- Closes the front of a small stepper motor, holds its front bearing and is the face that bolts to the machine. 20,000 a year.
- Datum: the stator's front face, z = 0, with +z toward the machine.
- Stator: 42 mm square, bore 26 H6. The rotor runs 0.06 mm from that bore and starts at z = -1.5.
- Bearing: 22 mm outside, 7 wide, from z = -1 to 6; its outer ring has a 13 mm bore. It must slide in its seat.
- Coil ends and their insulator lie between a 28.6 mm circle and an octagon 37 mm across flats, up to z = 4.5.
- Machine: face at z = 7.5, pilot 22 h8 × 2 mm, four M3 on a 31 mm square, screws entering 4.5 mm.
- Four M3 tie screws come from the stator on the same centres, up to z = 2.8.
- A 12 mm screw shaft passes through.
- Load: 608 N on the outer ring toward the machine.
- Indoors, dusty, warm from the motor.

The cap has to centre the rotor to hundredths of a millimetre and still be cheap, so it is an A380 die casting turned only where it fits something. Casting leaves about 0.4 mm of stock there.

A 25.99 mm register enters the stator bore by 1.1 mm. It is turned in one chucking with the 22.01 mm bearing seat, which keeps the two within 0.02 mm of each other.

The outer ring rests on a shoulder at z = 6. A relief of 19 mm diameter limits the contact to the outer part of that ring. The load passes through 1.5 mm of metal between seat and face: 608 / (π × 22 × 1.5) = 6 MPa in shear.

An octagonal pocket, 38 mm across flats, clears the coil ends and leaves a 2.5 mm floor. Each M3 hole is tapped right through, so one thread takes the tie screw from behind and the machine's screw from the front. The 13 mm centre hole lets the cap slide over the shaft.

CAD program (CadQuery, mm):

```python
"""Front cap."""

import math
import cadquery as cq

FRAME = 42.0
CAP_CORNER_D, CAP_BLEND = 54.0, 1.2
FRONT_L = 7.5
BOLT_SQUARE = 31.0  # NEMA 17 face: four M3 on a 31 square, pilot 22 x 2
PILOT_D, PILOT_H = 21.98, 2.0  # 22 h8
M3 = 3.0
CAP_STOCK = 0.4
CAP_DRAFT, CORE_DRAFT = 1.0, 3.0
CAP_EDGE_R = 0.8
CAP_FLOOR = 2.5
FRONT_POCKET_AF = 38.0
REGISTER_D, REGISTER_H = 25.99, 1.1  # h7: centres the cap in the honed bore, on two sheets
BOSS_R = 13.25
SHOULDER_D, SHOULDER_RELIEF = 19.0, 0.3  # bears on the outer ring only
FRONT_HOLE_D = 13.0
LEAD_IN = 0.3
SHEET = 0.5
STATOR_SHEETS = 46
CORE_SHEETS = 18
POLES = 8
BEARING_D, BEARING_W = 22.0, 7.0
BEARING_SEAT_D = BEARING_D + 0.01  # 22 H7: the bearing's outer ring slides in it
SLEEVE_RIM_L = 0.5
MAGNET_T = 2.0
STACK_L = STATOR_SHEETS * SHEET
STACK_FRONT = -FRONT_L
STACK_MID = STACK_FRONT - STACK_L / 2
ROTOR_L = 2 * CORE_SHEETS * SHEET + MAGNET_T
ROTOR_FRONT = STACK_MID + ROTOR_L / 2
JOURNAL_FRONT = ROTOR_FRONT + SLEEVE_RIM_L + BEARING_W
FRONT_SEAT_DEPTH = JOURNAL_FRONT - STACK_FRONT
TIE_AT = [(sx * BOLT_SQUARE / 2, sy * BOLT_SQUARE / 2) for sx, sy in ((1, 1), (-1, 1), (-1, -1), (1, -1))]


def tan(degrees):
    return math.tan(math.radians(degrees))


def turned(points):
    """A solid of revolution about z from (radius, z) corners."""
    return cq.Workplane("XZ").polyline(points).close().revolve(360, (0, 0, 0), (0, 1, 0))


def frame_outline(corner_d, blend):
    return cq.Sketch().rect(FRAME, FRAME).circle(corner_d / 2, mode="i").vertices().fillet(blend)


def octagon(across_flats, corner_r):
    corner = across_flats / 2 / math.cos(math.pi / POLES)
    return cq.Sketch().regularPolygon(corner, POLES, 180 / POLES).vertices().fillet(corner_r)


def drafted(sketch, z, height, angle):
    """The sketch raised from z; its sides lean in by the angle."""
    return cq.Workplane("XY", origin=(0, 0, z)).placeSketch(sketch).extrude(height, taper=angle)


def coil_pocket(length, across_flats):
    return drafted(octagon(across_flats, 1.5), -CAP_STOCK, length - CAP_FLOOR + CAP_STOCK, CORE_DRAFT)


def cap_shell(length, height, pocket_af):
    """The casting's walls, octagonal pocket for the coil ends, and bearing boss."""
    floor = length - CAP_FLOOR
    boss_end = -REGISTER_H - CAP_STOCK
    boss = turned([(0, boss_end), (BOSS_R, boss_end), (BOSS_R + (floor - boss_end) * tan(CORE_DRAFT), floor), (0, floor)])
    return (
        drafted(frame_outline(CAP_CORNER_D, CAP_BLEND), -CAP_STOCK, height + CAP_STOCK, CAP_DRAFT)
        .faces(">Z").edges().fillet(CAP_EDGE_R)
        .cut(coil_pocket(length, pocket_af))
        .union(boss)
        .edges(cq.selectors.BoxSelector((-FRAME, -FRAME, floor - 0.01), (FRAME, FRAME, floor + 0.01)))
        .fillet(CAP_EDGE_R)
    )


def make_front_casting():
    face = FRONT_L + CAP_STOCK
    pilot = (
        cq.Workplane("XY", origin=(0, 0, FRONT_L))
        .circle(PILOT_D / 2 + CAP_STOCK)
        .extrude(PILOT_H + CAP_STOCK)
    )
    return cap_shell(FRONT_L, face, FRONT_POCKET_AF).union(pilot)


def machined_envelope():
    """What turning leaves: register, front face, pilot, shaft hole, shoulder and bearing seat."""
    seat, register, end = BEARING_SEAT_D / 2, REGISTER_D / 2, -REGISTER_H
    pilot, top = PILOT_D / 2, FRONT_L + PILOT_H
    hole, shoulder = FRONT_HOLE_D / 2, SHOULDER_D / 2
    relief = FRONT_SEAT_DEPTH + SHOULDER_RELIEF
    return turned([
        (register - LEAD_IN, end), (register, end + LEAD_IN), (register, 0), (FRAME, 0),
        (FRAME, FRONT_L), (pilot, FRONT_L), (pilot, top - LEAD_IN), (pilot - LEAD_IN, top),
        (hole, top), (hole, relief), (shoulder, relief), (shoulder, FRONT_SEAT_DEPTH),
        (seat, FRONT_SEAT_DEPTH), (seat, end + LEAD_IN), (seat + LEAD_IN, end),
    ])


result = (
    make_front_casting()
    .intersect(machined_envelope())
    .copyWorkplane(cq.Workplane("XY", origin=(0, 0, FRONT_L)))
    .pushPoints(TIE_AT)
    .cskHole(M3, M3 + 2 * LEAD_IN, 90)
)
```
